- White front of a guide robot's torso, round a large touch screen. 300 a year; the builder's presses take no plastic part over 500 mm.
- Datum: floor, below the shoulder axis; x left, y back, z up (mm).
- It meets the back shell at y 0. Trim covers its edges at z 398 and z 1,220.
- Screen: 325 x 557, corners R4, glass centre at (0, -130, 853), leaning back 9.3 degrees.
- Camera pane: 64 x 20, corners R3, at z 1,165, parallel to the screen, bonded.
- Arm shafts: 20 mm, along x at y 0, z 1,120. Their 44 mm housings reach x ±193.
- Arms swing past at x ±210 between z 890 and 1,100.
- Light leads, 2 mm, at x 0, z 422 and 1,189.
- Carried by rails at z 520, 735 and 1,030, just behind y 0; no visible screws.
- Visitors push it with 50 N.

At 822 mm tall the shell is beyond the presses, so it is vacuum formed from ABS to a 3 mm wall, in a hollow tool that gives the outside its exact shape. It leaves the tool along y, and its flanks lean about 3 degrees for that.

At its widest it measures 204 mm each side. That clears the shaft housings inside and leaves about 6 mm to the arms.

A raised frame surrounds the glass and reaches about 7 mm beyond it on every side. Its sides fall away steeply, 7 degrees off the screen's normal, because there is little width beside the screen. Above and below they run out at 45 degrees.

Openings are routed after forming. The screen's has 2 mm of play all round, the pane's 0.2 mm for the bond. Half-round notches of 25 mm at the seam clear the shafts by 2.5 mm. Forming can't make bosses, so brackets for the rails are bonded inside and no screw shows.

The part in CadQuery (millimetres):

```python
"""Torso front shell."""

import math
import cadquery as cq

FORMED_WALL = 3
BOND = 0.2
LEAN = 0.05
TORSO_ROWS = [
    (360, 188, -214, 128, 3, 3.5),
    (384, 188, -214, 128, 3, 3.5),
    (420, 181, -202, 124, 3.5, 3.6),
    (470, 181, -188, 125, 4.6, 3.7),
    (580, 193, -168, 130, 4.8, 3.8),
    (780, 202, -136, 130, 4.6, 3.8),
    (1030, 204, -95, 130, 4.2, 3.7),
    (1110, 202, -82, 112, 3.8, 3),
    (1160, 194, -75, 94, 3.3, 2.6),
    (1195, 178, -66, 79, 2.7, 2.4),
    (1218, 156, -59, 68, 2.3, 2.2),
    (1232, 120, -53, 59, 2, 2.1),
    (1241, 62, -44, 50, 2, 2),
    (1244, 36, -39, 45, 2, 2),
]
TORSO_BOTTOM = 398
TORSO_TOP = 1220
TORSO_SEAM_GAP = 0.6
LEAD_HOLE = 4
FRONT_LEADS_Z = (422, 1189)
SCREEN_W = 325
SCREEN_H = 557
SCREEN_Y = -130
SCREEN_Z = 853
SCREEN_LEAN = 9.3
SCREEN_R = 4
SCREEN_PLAY = 2
SURROUND, SURROUND_DEPTH, SURROUND_SLOPES, SURROUND_BLEND = 7, 56, (7, 45), 5
CHEST_WINDOW_W = 64
CHEST_WINDOW_H = 20
CHEST_WINDOW_R = 3
CHEST_WINDOW_Z = 1165
SHOULDER_Z = 1120
SHOULDER_NOTCH = 25


def running(steps):
    """The running total of the steps, from 0."""
    run = [0]
    for step in steps:
        run.append(run[-1] + step)
    return run


def row_at(rows, s):
    """The row at s (0 to 1), on curves that pass through the given rows and never overshoot them."""
    steps = [math.hypot(b[0] - a[0], max(abs(v - u) for u, v in zip(a[1:4], b[1:4]))) for a, b in zip(rows, rows[1:])]
    rates = [[(v - u) / h for u, v in zip(a, b)] for a, b, h in zip(rows, rows[1:], steps)]
    slopes = [rates[0], *([2 * p * q / (p + q) if p * q > 0 else 0 for p, q in zip(a, b)] for a, b in zip(rates, rates[1:])), rates[-1]]
    run = running(steps)
    k = min(sum(r <= s * run[-1] for r in run), len(steps)) - 1
    t, h = (s * run[-1] - run[k]) / steps[k], steps[k]
    return [(1 + 2 * t) * (1 - t) ** 2 * a + t * (1 - t) ** 2 * h * p + t * t * (3 - 2 * t) * b + t * t * (t - 1) * h * q
            for a, b, p, q in zip(rows[k], rows[k + 1], slopes[k], slopes[k + 1])]


def station(rows, level):
    """The s at which the rows reach that level."""
    low, high = 0, 1
    for _ in range(30):
        middle = (low + high) / 2
        low, high = (middle, high) if row_at(rows, middle)[0] < level else (low, middle)
    return high


def arch(half, depth, n, lean, count):
    """Evenly spaced points (across, out) on half an outline, counter-clockwise. The flanks lean in by lean."""
    fine = []
    for k in range(241):
        c, s = math.cos(k * math.pi / 240), math.sin(k * math.pi / 240)
        r = (abs(c) ** n + abs(s) ** n) ** (-1 / n)
        fine.append((math.copysign(r, depth) * c * (half - lean * abs(depth) * r * s), r * s * depth))
    run = running(math.dist(a, b) for a, b in zip(fine, fine[1:]))
    points = []
    for k in range(count + 1):
        s = run[-1] * k / count
        i = min(sum(r <= s for r in run), 240)
        share = (s - run[i - 1]) / (run[i] - run[i - 1])
        points.append(tuple(a + (b - a) * share for a, b in zip(fine[i - 1], fine[i])))
    return points


def torso_outline(row):
    """The front half of a section."""
    z, half, front, back, n_front, n_back = row
    return [cq.Vector(x, y, z) for x, y in arch(half, front, n_front, LEAN, 26)]


def ring(s, grow=0):
    """The points of a section, moved within its plane so that the surface grows by that much."""
    here, further = torso_outline(row_at(TORSO_ROWS, s)), torso_outline(row_at(TORSO_ROWS, s + 1e-4))
    last, points = len(here) - 1, []
    for i, point in enumerate(here):
        along = here[min(i + 1, last)] - here[max(i - 1, 0)]
        normal = along.cross(further[i] - point).normalized()
        way = cq.Vector(normal.x, 0 if i in (0, last) else normal.y, 0)
        points.append(point + way * (grow / way.dot(way)))
    return points


def torso_skin(grow=0, count=68):
    """A smooth solid of the torso's front half, grown by that much."""
    first, last = (station(TORSO_ROWS, level) for level in (TORSO_BOTTOM - 16, TORSO_TOP + 7))
    sections = []
    for k in range(count):
        points = ring(first + (last - first) * k / (count - 1), grow)
        curve = cq.Edge.makeSpline(points, parameters=list(range(len(points))))
        sections.append(cq.Wire.assembleEdges([curve, cq.Edge.makeLine(points[-1], points[0])]))
    return cq.Workplane(obj=cq.Solid.makeLoft(sections))


def rounded(width, height, radius):
    return cq.Sketch().rect(width, height).vertices().fillet(radius)


SCREEN = cq.Plane(
    origin=(0, SCREEN_Y, SCREEN_Z),
    xDir=(1, 0, 0),
    normal=(0, -math.cos(math.radians(SCREEN_LEAN)), math.sin(math.radians(SCREEN_LEAN))),
)


def screen_frame(grow=0):
    """The raised frame round the chest screen. It runs out into the shell, steeply at the sides and gently above and below."""
    sketches = []
    for depth in (-grow, SURROUND_DEPTH):
        across, up = (SURROUND + depth * math.tan(slope) + grow / math.cos(slope) for slope in map(math.radians, SURROUND_SLOPES))
        sketch = rounded(SCREEN_W + 2 * across, SCREEN_H + 2 * up, 12 + 1.5 * grow + depth)
        sketches.append(sketch.moved(cq.Location(cq.Vector(0, 0, -depth))))
    return (
        cq.Workplane(SCREEN)
        .placeSketch(*sketches)
        .loft(ruled=True)
        .faces(cq.selectors.DirectionMinMaxSelector(SCREEN.zDir))
        .edges()
        .fillet(6 + grow)
    )


def torso_body(grow=0):
    """A skin of the torso's front, with the screen's frame blended into it."""
    body = torso_skin(grow).union(screen_frame(grow))
    # the frame leaves the skin along the only inner outline
    skin_face = body.faces().filter(lambda f: len(f.innerWires()) > 0).val()
    return body.newObject(skin_face.innerWires()[0].Edges()).fillet(SURROUND_BLEND - grow)


front_half = (
    cq.Workplane()
    .box(600, 300 - TORSO_SEAM_GAP / 2, TORSO_TOP - TORSO_BOTTOM, centered=(True, False, False))
    .translate((0, -300, TORSO_BOTTOM))
)
shoulder_notch = cq.Workplane("YZ").center(0, SHOULDER_Z).circle(SHOULDER_NOTCH / 2).extrude(300, both=True)

screen_opening = (
    cq.Workplane(SCREEN)
    .placeSketch(rounded(SCREEN_W + 2 * SCREEN_PLAY, SCREEN_H + 2 * SCREEN_PLAY, SCREEN_R + SCREEN_PLAY))
    .extrude(10, both=True)
)

chest_window_y = row_at(TORSO_ROWS, station(TORSO_ROWS, CHEST_WINDOW_Z))[2]
chest_window = (
    cq.Workplane(cq.Plane(origin=(0, chest_window_y, CHEST_WINDOW_Z), xDir=SCREEN.xDir, normal=SCREEN.zDir))
    .placeSketch(rounded(CHEST_WINDOW_W + 2 * BOND, CHEST_WINDOW_H + 2 * BOND, CHEST_WINDOW_R + BOND))
    .extrude(10, both=True)
)

lead_holes = cq.Workplane("XZ").pushPoints([(0, z) for z in FRONT_LEADS_Z]).circle(LEAD_HOLE / 2).extrude(300)

result = (
    torso_body()
    .intersect(front_half)
    .cut(torso_body(-FORMED_WALL))
    .cut(shoulder_notch)
    .cut(screen_opening)
    .cut(chest_window)
    .cut(lead_holes)
)
```
